Customers bolt their grippers to this part, the last piece of a palletizing robot. It turns with the output of the wrist's reducer.

- Top: the reducer's output face has a 60 mm pilot, 5 mm long, and six M10 threads, 20 mm deep, on a 104 mm circle.
- Bottom: tool face to ISO 9409-1-125-6-M10, that is 160 mm outside, an 80 mm pilot bore, six M10 threads and a 10 mm dowel hole on a 125 mm circle. It lies 44.5 mm below the reducer's face.
- It is fastened from below, before a tool is on, and nothing may stand out of the tool face.
- Loads: 540 N m of torque either way; 110 kg below it, pulled outward with 1,700 N in a swing.
- Grippers are changed often, in wet halls.
- 600 a year.

Threads that see many gripper changes call for steel rather than aluminium, so I turn it from C45 bar, drill it and plate it all over with 25 µm of chemical nickel. Blackening alone does not keep rust off in a wet hall, and a rusty pilot or thread holds a gripper fast. To leave room for the nickel, the pilot bores and the dowel hole are cut 0.05 mm wider, the rim is turned 0.05 mm smaller and the threads are drilled 8.6 mm and tapped 0.1 mm oversize. The model below has these sizes, from before plating; the nickel brings them back to 80, 60, 10 and 160 mm and to M10.

Both bolt circles must share one disc. I set the dowel hole at 0°, the first fixing screw at 15° and the first tool thread at 30°, and repeat the screws every 60°. That leaves about 4.4 mm between a screw's 17.5 mm counterbore and its neighbours. The counterbores are 20 mm deep, so the heads lie well below the tool face and 24.5 mm of steel stays under them. An M10 × 40 screw then engages by 15.5 mm.

Torque gives 540 / (6 × 0.052) = 1.7 kN per screw, which friction under the clamped face carries. The tool threads are 18 mm long. A 40 mm bore between the pilots saves weight. A small flat on the rim takes a gauge, and a dimple marks the zero position.

The part in FreeCAD (millimetres):

```python
"""Tool flange. z = 0 is the tool face, and z points up to the reducer."""

import math
import FreeCAD as App
import Part
from FreeCAD import Vector

X, Y, Z = Vector(1, 0, 0), Vector(0, 1, 0), Vector(0, 0, 1)
COARSE = {3: 0.5, 4: 0.7, 5: 0.8, 6: 1, 8: 1.25, 10: 1.5, 12: 1.75, 16: 2, 20: 2.5, 24: 3}
DRILL_POINT = 140


def polar(r, angle, z=0):
    return Vector(r * math.cos(math.radians(angle)), r * math.sin(math.radians(angle)), z)


def ring(pcd, angles, z=0):
    """Points on a bolt circle round the z axis."""
    return [polar(pcd / 2, a, z) for a in angles]


def spaced(count, first=0):
    return [first + 360 * k / count for k in range(count)]


FLANGE_DROP = 251.5
WITNESS = (2, 0.8)  # a dimple
WRIST_OUTPUT = -207
FLANGE_D, FLANGE_PILOT, FLANGE_PCD = 160, 80, 125  # ISO 9409-1-125-6-M10
FLANGE_T = FLANGE_DROP + WRIST_OUTPUT
OUTPUT_PILOT, OUTPUT_PCD = 60, 104
NICKEL = 0.025  # plated on every face; fits and threads are cut with room for it


def section(profile):
    """The half section (radius, z) of a turned piece."""
    points = [Vector(r, 0, z) for r, z in profile]
    return Part.Face(Part.makePolygon(points + points[:1]))


def drilled(point, way, d, depth):
    """A blind hole with its drill point, going along way."""
    end = point + way * depth
    tip = d / 2 / math.tan(math.radians(DRILL_POINT / 2))
    return [Part.makeCylinder(d / 2, depth, point, way), Part.makeCone(d / 2, 0, tip, end, way)]


rim = FLANGE_D / 2 - NICKEL
body = FLANGE_D / 2 - 1.5
pilot = FLANGE_PILOT / 2 + NICKEL
output = OUTPUT_PILOT / 2 + NICKEL
outer = [
    (rim - 1, 0), (rim, 1), (rim, 21), (rim - 1, 22),
    (body, 22), (body, FLANGE_T - 1), (body - 1, FLANGE_T),
]
inner = [
    (pilot + 0.8, 0), (pilot, 0.8), (pilot, 8),
    (20.8, 8), (20, 8.8), (20, FLANGE_T - 6.8), (20.8, FLANGE_T - 6),
    (output, FLANGE_T - 6), (output, FLANGE_T - 0.8), (output + 0.8, FLANGE_T),
]
flange = section(outer + inner[::-1]).revolve(Vector(0, 0, 0), Z, 360)

tools = []

# screw holes
for p in ring(OUTPUT_PCD, spaced(6, 15)):
    tools.append(Part.makeCylinder(11 / 2, FLANGE_T, p))
    tools.append(Part.makeCylinder(17.5 / 2, 20, p))

# tool threads, and the tap holes that go on through the flange
thread_d = 10 + 4 * NICKEL  # on a thread's sloping flanks the layer counts four times
core_depth = 18 + 3 * COARSE[10]
for p in ring(FLANGE_PCD, spaced(6, 30)):
    tools.append(Part.makeCylinder(thread_d / 2, 18, p))
    tools.append(Part.makeCylinder(8.6 / 2, core_depth, p))
    tools.append(Part.makeCylinder(8.6 / 2, FLANGE_T - core_depth, p + Z * core_depth))

# dowel hole
tools += drilled(Vector(FLANGE_PCD / 2, 0, 0), Z, 10 + 2 * NICKEL, 14)

# witness: it stands under the one on the reducer's case
# the cutter starts 1 mm clear of the rim
tools += drilled(Vector(body + 1, 0, FLANGE_T - 3), -X, WITNESS[0], WITNESS[1] + 1)

# gauge seat
tools.append(Part.makeCylinder(25 / 2, 4, Vector(0, 3 - FLANGE_D / 2, 19), -Y))

result = flange.cut(tools)
Part.show(result)
```
